Two lamps light a tall lens on the front of each shoulder of a toy robot. We need that lens, 40,000 a year, two per robot.

The datum is the flat seat on the shoulder, at mid-height of its opening.

- The opening is 39.3 mm high at the seat, closed above and below by the shoulder.
- The shoulder's front is a half round of about 6.8 mm radius, with its upright axis 1.5 mm behind the seat. The lens should carry on that shape and not stand out beyond it.
- Two 3 mm lamps stand 2.4 mm forward of the seat, 8.9 mm above and 11.2 mm below the datum. They must not touch the lens.
- The same lens should fit left and right.
- It is fixed for good and must stand a child's knocks.

Polycarbonate passes the light and stands knocks, and the tint goes into the material, so no paint is needed. The lens is a hollow shell, injection moulded with its open back along the pull.

Its outside has a radius of 6.5 mm about the shoulder's own axis, so it sits some 0.3 mm inside the surrounding surface and no edge catches a finger. At 39.2 mm high it has about 0.05 mm to spare at each end of the seat, and draft opens the gap further out. The wall is 1.3 mm all round, end walls included. That leaves the inside 3.7 mm forward of the seat, 1.3 mm clear of the lamps. The rim of the same wall is the cementing face. The shape is symmetric left to right and top to bottom, so it fits both shoulders.

The model, in build123d:

```python
"""Pod lens."""

from math import copysign, dist, radians, tan
from build123d import *

DRAFT = 0.7
POD_R = 7.15
POD_FRONT = -31.0
LENS_Y = -32.5
LENS_Z = (273.5, 312.8)
CUT = Mode.SUBTRACT


def spot(axis, p, t):
    return {"x": Vector(t, p[0], p[1]), "y": Vector(p[0], t, p[1]), "z": Vector(p[0], p[1], t)}[axis]


def rect(u0, u1, v0, v1):
    """Its sides count from the lower one: bottom, right, top, left."""
    return [(u0, v0), (u1, v0), (u1, v1), (u0, v1)]


def inset(outline, by):
    """The outline with its sides moved in: one amount for all, or one for each side."""
    n = len(outline)
    by = list(by) if isinstance(by, (list, tuple)) else [by] * n
    sides = list(zip(outline, outline[1:] + outline[:1]))
    hand = copysign(1, sum(p[0] * q[1] - q[0] * p[1] for p, q in sides))
    lines = []
    for (p, q), d in zip(sides, by):
        a, b = hand * (p[1] - q[1]) / dist(p, q), hand * (q[0] - p[0]) / dist(p, q)
        lines.append((a, b, a * p[0] + b * p[1] + d))
    return [((c * e - f * b) / (a * e - d * b), (a * f - d * c) / (a * e - d * b)) for (a, b, c), (d, e, f) in zip(lines[-1:] + lines, lines)]


def flat_loft(rings):
    """A ruled loft through polygons, with plane faces."""
    panes = [rings[0], rings[-1]]
    for low, high in zip(rings, rings[1:]):
        for k in range(len(low)):
            a, b, c, d = low[k - 1], low[k], high[k], high[k - 1]
            panes += [[a, b, c, d]] if abs((b - a).cross(c - a).normalized().dot(d - a)) < 1e-7 else [[a, b, c], [a, c, d]]
    solid = Solid(Shell([Face(Wire.make_polygon(pane)) for pane in panes]))
    return solid if solid.volume > 0 else Solid(solid.wrapped.Reversed())


def form(axis, outline, *levels):
    """A loft of one outline through levels (place on the axis, inset)."""
    return flat_loft([[spot(axis, p, t) for p in inset(outline, by)] for t, by in levels])


def lean(a, b):
    return abs(b - a) * tan(radians(DRAFT))


def pad(axis, outline, a, b, bevel=0):
    """A drafted extrusion from a to b. bevel moves the sides further in at b."""
    return form(axis, outline, (a, 0), (b, [v + lean(a, b) for v in bevel] if isinstance(bevel, (list, tuple)) else bevel + lean(a, b)))


def turned(axis, centre, *steps):
    """A solid of revolution through steps (diameter, place on the axis)."""
    line = [(0, steps[0][1]), *steps, (0, steps[-1][1])]
    line = [p for p, q in zip(line, line[1:] + [None]) if p != q]
    section = Face(Wire.make_polygon([spot(axis, (centre[0] + d / 2, centre[1]), t) for d, t in line]))
    return Solid.revolve(section, 360, Axis(spot(axis, centre, 0), spot(axis, (0, 0), 1)))


def rod(axis, centre, d, a, b):
    return turned(axis, centre, (d, a), (d, b))


r, half = POD_R - lean(0, POD_FRONT) - 0.3, (LENS_Z[1] - LENS_Z[0]) / 2 - 0.05
with BuildPart() as part:
    add(rod("z", (0, POD_FRONT - LENS_Y), 2 * r, -half, half))
    add(pad("y", rect(-8, 8, -half, half), 0, -8), mode=Mode.INTERSECT)
    add(rod("z", (0, POD_FRONT - LENS_Y), 2 * r - 2.6, -half, half) & pad("y", rect(-8, 8, 1.3 - half, half - 1.3), 1, -8), mode=CUT)

result = part.part
```
